Between a servo motor's front bearing and its output end, this ring gives the oil seal a surface to run on, holds the bearing's inner ring in place and stops a gear or coupling hub before it can rub on the housing. In mm from the mounting face, the shaft's 20.01 seat begins 3.5 ahead and the bearing's face is 3 behind. The seal, for a 22 shaft, has its lip 1.7 ahead and is pushed on last, from the front. The housing's pilot ends 3 ahead, and the hub, on a 19 shaft, must stay at least 0.5 clear of it. Gearhead oil wets the lip, at up to 6000 rpm. We build 100,000 motors a year.

At 6000 rpm the lip rubs at π × 0.022 × 100 = 6.9 m/s, which would wear a groove in a soft shaft. A separate ring gives a hard running face without hardening the shaft: stainless 420, turned from tube, hardened, then plunge-ground to 22 mm so that no spiral marks pump oil.

The bore is 19.98 mm, 0.03 tight on the shaft. In a wall of only 1 mm that means up to 0.03/20 × 200,000 = 300 MPa of hoop stress, which the hardened steel carries.

It is 6.7 mm long. From the bearing's face it reaches 3.7 mm ahead of the mounting face, 0.7 proud of the pilot and 0.2 past the shaft's own step, so a hub meets the sleeve first.

The front edge is a cone from 21.4 to 22 mm over 0.6 mm, which opens the seal's lip as it is pushed on. A 0.3 mm chamfer in the rear of the bore starts it on the shaft.

The model, in build123d:

```python
"""Seal sleeve. The oil seal's running face; it also holds the front bearing against a collar on the shaft, behind the bearing.

The solid's z = 0 is its front end, 3.7 ahead of the mounting face, and z runs to the rear; SLEEVE_Z and FRONT_Z count from the mounting face."""

from build123d import *

PILOT_H = 3
SEAL_D = 22
SLEEVE_Z, SLEEVE_CONE = -PILOT_H - 0.7, 0.6  # a hub that is drawn home stops on the sleeve, clear of the pilot
FRONT_BORE = 20
FRONT_Z = 3


def lathe_profile(*points):
    """A closed outline of (radius, z) points, to revolve about the shaft; a third number rounds that corner."""
    with BuildSketch(Plane.XZ) as outline:
        with BuildLine():
            Polyline(*[point[:2] for point in points], close=True)
        make_face()
        for r, z, radius in [point for point in points if len(point) == 3]:
            fillet(outline.vertices().sort_by_distance((r, z, 0))[0], radius)
    return outline.sketch


bore, r, length = FRONT_BORE / 2 - 0.01, SEAL_D / 2, FRONT_Z - SLEEVE_Z
with BuildPart() as sleeve:
    revolve(lathe_profile((bore, 0), (r - SLEEVE_CONE / 2, 0), (r, SLEEVE_CONE), (r, length), (bore + 0.3, length), (bore, length - 0.3)), Axis.Z)

result = sleeve.part
```
